An underwater vehicle carries its buoyancy on its top deck in two halves, bow and stern, and needs 100 outer skins a year. Each holds about 2 litres of bonded foam, which lifts with some 15 N, and is screwed down on two M5 standoffs, 35 mm high, at x = 92 and 150 on the centreline, measured from the deck's middle.

The skin must stay on the deck, which ends at x = 242 and y = ±175 with 104 mm corners, and at x = 220 near the centreline. Toward the middle it must clear a 30 mm post foot centred at x = 44, a thruster hoop that reaches x = 44 out to y = ±41, and two 76 mm water ducts at (0, ±104). Expect sun, salt water and knocks.

A hundred a year suits vacuum forming: one simple tool, and a skin that is the same for bow and stern when turned round. ASA keeps its colour and toughness in the sun.

The foam goes outboard, into two ridges about 55 mm high. Between them a flat valley, 37.1 mm high outside, rests its 2.1 mm wall on the 35 mm standoffs, so the screws don't bend it. The screw holes are 6.5 mm, loose enough for forming shrinkage.

Walls lean 5° to leave the tool, and the top edges have a 9 mm radius so the sheet does not thin to a tear. The inner edge is a shallow V that passes the post's foot with about 4 mm to spare and keeps off hoop and ducts. A 5 mm hole in the valley lets trapped air out.

The model, in build123d:

```python
"""Float skin."""

import functools
import math
from build123d import *

DECK_X = 242
DECK_Y = 175
CORNER_R = 104
SKIN_T = 2.1
SKIN_INSET = 6
RIM_GAP = 0.15
FLOAT_DRAFT = 5
FLOAT_EDGE_R = 9
FLOAT_PILLAR = 35
SKIN_X, SKIN_Y, SKIN_R = DECK_X - SKIN_INSET, DECK_Y - SKIN_INSET, CORNER_R - SKIN_INSET
RIDGE_Y, RIDGE_H, RIDGE_R, VALLEY_Y, VALLEY_H, VALLEY_R, EAVE_H = 116, 61, 66, 34, FLOAT_PILLAR + SKIN_T, 60, 24
FLOAT_PLAN = [(66, 0, 25), (42, 52, 30), (80, SKIN_Y, 18), (SKIN_X, SKIN_Y, SKIN_R), (SKIN_X, 62, 17), (204, 30, 25)]
PILLAR_X = (92, 150)
SKIN_HOLE = 6.5
PILLAR_MID = sum(PILLAR_X) / 2
AIR_HOLE_D = 5
SIDES = (-1, 1)


def outline(corners, plane=Plane.XY):
    """A face through corners (x, y) or (x, y, radius)."""
    turn = sum(a[0] * b[1] - b[0] * a[1] for a, b in zip(corners, corners[1:] + corners[:1]))
    with BuildSketch(plane) as face:
        Polygon(*[c[:2] for c in (corners if turn > 0 else corners[::-1])], align=None)
        for x, y, r in (c for c in corners if len(c) > 2 and c[2]):
            fillet(face.vertices().sort_by_distance((x, y, 0))[0], r)
    return face.sketch


def both_sides(half):
    """Corners on +y, followed by their mirror images."""
    return half + [(x, -y, r) for x, y, r in half[::-1] if y]


def inset(sketch, by):
    return Face(sketch.faces()[0].outer_wire().offset_2d(-by)) if by else sketch.faces()[0]


UP = Vector(0, 0, 1)
FLOAT_SECTION = [(s * y, z, r) for s in SIDES for y, z, r in [(VALLEY_Y, VALLEY_H, VALLEY_R), (RIDGE_Y, RIDGE_H, RIDGE_R), (DECK_Y, EAVE_H, 0)][::s]]


def creases(part):
    """The sharp edges above the rim."""
    normals = {}
    for face in part.faces():
        for edge in face.edges():
            normals.setdefault(edge, []).append(face.normal_at(edge @ 0.5))
    return [edge for edge, (a, b) in normals.items() if (edge @ 0.5).Z > 1 and a.get_angle(b) > 2]


def shell_form(plan, section, lean, edge_r, under):
    """A float half, so far under its outer face: the plan drawn up with draft, roofed by the section, the edge rounded."""
    roof = outline(section + [(DECK_Y + 20, -20), (-DECK_Y - 20, -20)], Plane.YZ)
    with BuildPart() as form:
        extrude(inset(outline(both_sides(plan)), under / math.cos(math.radians(lean))), max(z for _, z, _ in section) + 1, dir=UP)
        draft(form.faces().filter_by(lambda f: abs(f.normal_at().Z) < 0.5), Plane.XY, lean)
        extrude(inset(roof, under), DECK_X, dir=(1, 0, 0), mode=Mode.INTERSECT)
        fillet(creases(form.part), edge_r - under)
    return form.part


@functools.cache
def float_form(under=0):
    return shell_form(FLOAT_PLAN, FLOAT_SECTION, FLOAT_DRAFT, FLOAT_EDGE_R, under)


with BuildPart() as skin:
    add(float_form())
    add(float_form(SKIN_T), mode=Mode.SUBTRACT)
    split(bisect_by=Plane.XY.offset(RIM_GAP))
    with Locations(*[(x, 0) for x in PILLAR_X]):
        Hole(SKIN_HOLE / 2)
    with Locations((PILLAR_MID, 0)):
        Hole(AIR_HOLE_D / 2)

result = skin.part
```
